A hand-drawn spring bolt locks a 53 kg battery box to a moving skate; 600 are made a year. Along its axis, in mm from the skate's centreline, it meets the skate's ear at 196 to 208, bored 12.5 with a slot 10.2 wide open at the top; the box's ear at 209 to 217, bored 12.5; and a bracket with cheeks at 220 to 223, bored 12.5, and 277 to 280, bored 8.5. A spring, 10 inside and 12 outside, pushes from the outer cheek and is 39 long when shut. Drawn 25 mm, the bolt must let the box lift out through the slot. A 3 mm cross peg at 234 holds it open after a quarter turn, and an M6 knob sits outside the bracket. Saddles on the skate bear the box's weight. When the skate is hoisted, though, the box hangs out behind it, with its centre of gravity about 140 from the bolts' axis, and its ears stop against the saddles 25 below that axis. The two bolts must hold it against this tilt.

The bolt must be thick when shut and thin when drawn, at the same ear. So it has a 12 mm shank that reaches right through the ear's bore, and ahead of it a 9 mm nose that passes the 10.2 mm slot. After 25 mm of travel only nose and tip lie in the ear, and the box lifts free. The tip tapers to 4 mm, and an 8 mm long cone leads the shank in, so the bolt finds its hole when released.

It is turned from bright C45 bar, whose skin stays as the shank. Half the box is 260 N; on the hoisted skate its lever of 140 to 25 pulls each bolt with about 1460 N. That is 13 MPa in shear and, over the 11 mm between the middles of the two ears, about 95 MPa in bending, against a yield point of over 300 MPa; handling sets the size, not strength.

Behind the shank a 9.5 mm stem guides the spring. It ends after 14 mm, where the tail drops to 8 mm. That step meets the outer cheek after exactly 39 - 14 = 25 mm and stops the pull with 14 mm left for the spring. The tail ends in an M6 thread with a relief groove, so the knob seats squarely.

The model, in FreeCAD:

```python
"""Latch pin. The spring bears on z = 0, which lies 238 mm from the skate's centreline when the pin is shut; z points outward, to the knob.
The stem's end meets the bracket when the pin is drawn."""

import FreeCAD as App
import Part
from FreeCAD import Vector

SHEET = 3
PIN_D = 12
NOSE_D = 9
STEM_D = 9.5
TAIL_D = 8
PIN_TIP, PIN_NOSE, PIN_RAMP, PIN_SHOULDER, PIN_TRAVEL, PIN_THREAD = 162, 185, 8, 238, 25, 10
PEG_X = 234
PEG = (3, 18)
BRACKET_X = 250
BRACKET_LENGTH = 60
BRACKET_END = BRACKET_X + BRACKET_LENGTH / 2
SPRING_FITTED = BRACKET_END - SHEET - PIN_SHOULDER


def half_section(*points):
    """The half section of a round piece, from (diameter, z) corners."""
    corners = [Vector(d / 2, 0, z) for d, z in points]
    return Part.Face(Part.makePolygon(corners + corners[:1]))


PIN_TAIL = BRACKET_END - PIN_SHOULDER
THREAD_RELIEF = (4.6, 2)

tip, nose, stop = PIN_TIP - PIN_SHOULDER, PIN_NOSE - PIN_SHOULDER, SPRING_FITTED - PIN_TRAVEL
relief, end = PIN_TAIL + THREAD_RELIEF[1], PIN_TAIL + PIN_THREAD
pin = half_section((0, tip), (4, tip), (NOSE_D, tip + 14), (NOSE_D, nose), (PIN_D, nose + PIN_RAMP), (PIN_D, 0), (STEM_D, 0), (STEM_D, stop),
                   (TAIL_D, stop), (TAIL_D, PIN_TAIL), (THREAD_RELIEF[0], PIN_TAIL), (THREAD_RELIEF[0], relief), (6, relief),
                   (6, end - 0.7), (6 - 2 * 0.7, end), (0, end)).revolve(Vector(0, 0, 0), Vector(0, 0, 1), 360)
pin = pin.cut(Part.makeCylinder(PEG[0] / 2, 2 * PIN_D, Vector(0, -PIN_D, PEG_X - PIN_SHOULDER), Vector(0, 1, 0)))

result = pin
Part.show(result)
```
